- Turning output of a direct-drive joint motor: takes the customer's load on one side and runs in the bearings on the other. 1,500 a year.
- Heights are from the output face, z = 0.
- Load: four M3 screws on a 20 mm circle, 8 mm spigot 2 mm long; 140 N sideways at z 0, 0.4 N m, up to 1,700 rpm.
- Bearing inner rings: bore 10, outside 12.9 mm, at z 5.5–10.5 and 11.5–16.5. Front bearing centre z 8.
- A wave washer, bore 10.2 mm, is squeezed to 0.4 mm between the rear inner ring and a collar, z 16.5–16.9.
- The collar seats at z 16.9, with a 7.98 mm pilot 2.8 deep and an M4 stud reaching 8.8 deep.
- Steel ring, bore 46.8, outside 49 mm, standing on z 2, to be held without slip.
- 28 magnets, 4 wide, 6 tall, 1.5 thick, evenly spaced in that ring, lower ends at z 5.1.
- Fixed parts to clear: a sleeve ending at z 5.4 inside radius 11.5; coils from radius 14 to 20, down to z 4.9.

Shaft and plate are one piece of 6061-T6, so no joint between them can run out. Shaft, collar pilot and ring seat are turned in one chucking; scallops and fingers are milled.

The shaft is 9.98 mm, for bonding into the rings. At the front bearing it bends at 140 × 8 / 95 mm³ = 12 MPa. A 12.4 mm step bears on the inner ring only.

The fixed parts shape the hub: 26 mm across and 5 mm high, it clears the coils by 1 mm and the sleeve by 0.4 mm. The M3 holes are blind, tapped 3.5 mm and drilled 4.25 mm, so no screw can come through into the stator. Their floors are finished flat with a 2.5 mm end mill: the point of a 118° drill would add 0.75 mm and break out of the hub's top at z 5. An 8.1 mm bore centres the load. Four scallops lighten the hub between the holes, and the web outside it is 1.2 mm.

A lip of 46.85 mm gives the ring 0.05 mm of press. The magnets stand on it, and 28 fingers, 0.4 mm tall with 4.1 mm gaps, space them.

The model, in CadQuery:

```python
"""Rotor plate."""

import cadquery as cq

BODY_D = 49
PLATE_H = 2
SEAM_BREAK = 0.15
LEAD_IN = 0.3
TAP_DRILL = {2: 1.6, 3: 2.5, 4: 3.3}
MOUTH = 0.2  # chamfer at the output holes
PLATE_CHAMFER = 0.3
WEB_T = 1.2
HUB_D, HUB_H = 26, 5
SCALLOP_D, SCALLOP_R = 10, 12  # lighten the hub between the output holes
ABUTMENT_D, ABUTMENT_H = 12.4, 0.5  # bears on the lower inner ring
OUTPUT_THREAD, OUTPUT_PCD, OUTPUT_HOLES = 3, 20, 4  # output face: 4 x M3 on a 20 circle
OUTPUT_TAPPED, OUTPUT_DRILLED = 3.5, 4.25  # blind, so that no screw can reach the stator
OUTPUT_BORE_D, OUTPUT_BORE_DEPTH = 8.1, 2.5  # centres the load
LIP_ID, LIP_H = 44.8, 3.1  # carries the ring and the magnets
FINGER_PLAY = 0.1  # fingers on the lip space and key the magnets
RING_ID, RING_PRESS = 46.8, 0.05  # holds over 5 N m, at 130 MPa in the ring
PILOT_D, PILOT_DEPTH = 8, 3.1  # centres the collar
SHAFT_THREAD, SHAFT_TAPPED, SHAFT_DRILLED = 4, 10.2, 11.4
POLES = 28
MAGNET_W = 4
MAGNET_T = 1.5
BEARING_ID = 10
BEARING_W = 5
SHOULDER_H = 1
BEARING_PLAY = 0.02  # at both rings, filled with retaining compound, which still holds when the aluminium is hot
WASHER_FITTED = 0.4
BODY_R = BODY_D / 2
SHAFT_D = BEARING_ID - BEARING_PLAY
LIP_D = RING_ID + RING_PRESS
Z_MAGNET = PLATE_H + LIP_H
Z_FRONT_BEARING = HUB_H + ABUTMENT_H
Z_REAR_BEARING = Z_FRONT_BEARING + BEARING_W + SHOULDER_H
Z_WASHER = Z_REAR_BEARING + BEARING_W
Z_COLLAR = Z_WASHER + WASHER_FITTED


shaft, lip, bore, pilot = SHAFT_D / 2, LIP_D / 2, OUTPUT_BORE_D / 2, PILOT_D / 2
tips = Z_FRONT_BEARING
section = [
    (0, OUTPUT_BORE_DEPTH), (bore, OUTPUT_BORE_DEPTH), (bore, LEAD_IN), (bore + LEAD_IN, 0), (BODY_R - PLATE_CHAMFER, 0),
    (BODY_R, PLATE_CHAMFER), (BODY_R, PLATE_H - SEAM_BREAK), (BODY_R - SEAM_BREAK, PLATE_H), (lip, PLATE_H),
    (lip, tips - 2 * LEAD_IN), (lip - LEAD_IN, tips), (LIP_ID / 2, tips), (LIP_ID / 2, WEB_T), (HUB_D / 2, WEB_T),
    (HUB_D / 2, HUB_H), (ABUTMENT_D / 2, HUB_H), (ABUTMENT_D / 2, Z_FRONT_BEARING), (shaft, Z_FRONT_BEARING),
    (shaft, Z_COLLAR - LEAD_IN), (shaft - LEAD_IN / 2, Z_COLLAR), (pilot + LEAD_IN, Z_COLLAR), (pilot, Z_COLLAR - LEAD_IN),
    (pilot, Z_COLLAR - PILOT_DEPTH), (0, Z_COLLAR - PILOT_DEPTH)]
plate = cq.Workplane("XZ").polyline(section).close().revolve(360, (0, 0, 0), (0, 1, 0))

magnets = (
    cq.Workplane("XY", origin=(0, 0, Z_MAGNET))
    .polarArray(LIP_ID / 2, 0, 360, POLES)
    .rect(2 * MAGNET_T, MAGNET_W + FINGER_PLAY)
    .extrude(tips - Z_MAGNET)
)
scallops = (
    cq.Workplane("XY", origin=(0, 0, WEB_T))
    .polarArray(SCALLOP_R, 180 / OUTPUT_HOLES, 360, OUTPUT_HOLES)
    .circle(SCALLOP_D / 2)
    .extrude(HUB_H)
)
plate = plate.cut(magnets).cut(scallops)

plate = (
    plate.faces(">Z").workplane(origin=(0, 0, Z_COLLAR))
    .hole(SHAFT_THREAD, SHAFT_TAPPED)
    .faces(">Z").workplane(origin=(0, 0, Z_COLLAR))
    .hole(TAP_DRILL[SHAFT_THREAD], SHAFT_DRILLED)
)
plate = (
    plate.faces("<Z").workplane(origin=(0, 0, 0))
    .polarArray(OUTPUT_PCD / 2, 0, 360, OUTPUT_HOLES)
    .cskHole(OUTPUT_THREAD, OUTPUT_THREAD + 2 * MOUTH, 90, OUTPUT_TAPPED)
    .faces("<Z").workplane(origin=(0, 0, 0))
    .polarArray(OUTPUT_PCD / 2, 0, 360, OUTPUT_HOLES)
    .hole(TAP_DRILL[OUTPUT_THREAD], OUTPUT_DRILLED)
)

result = plate
```
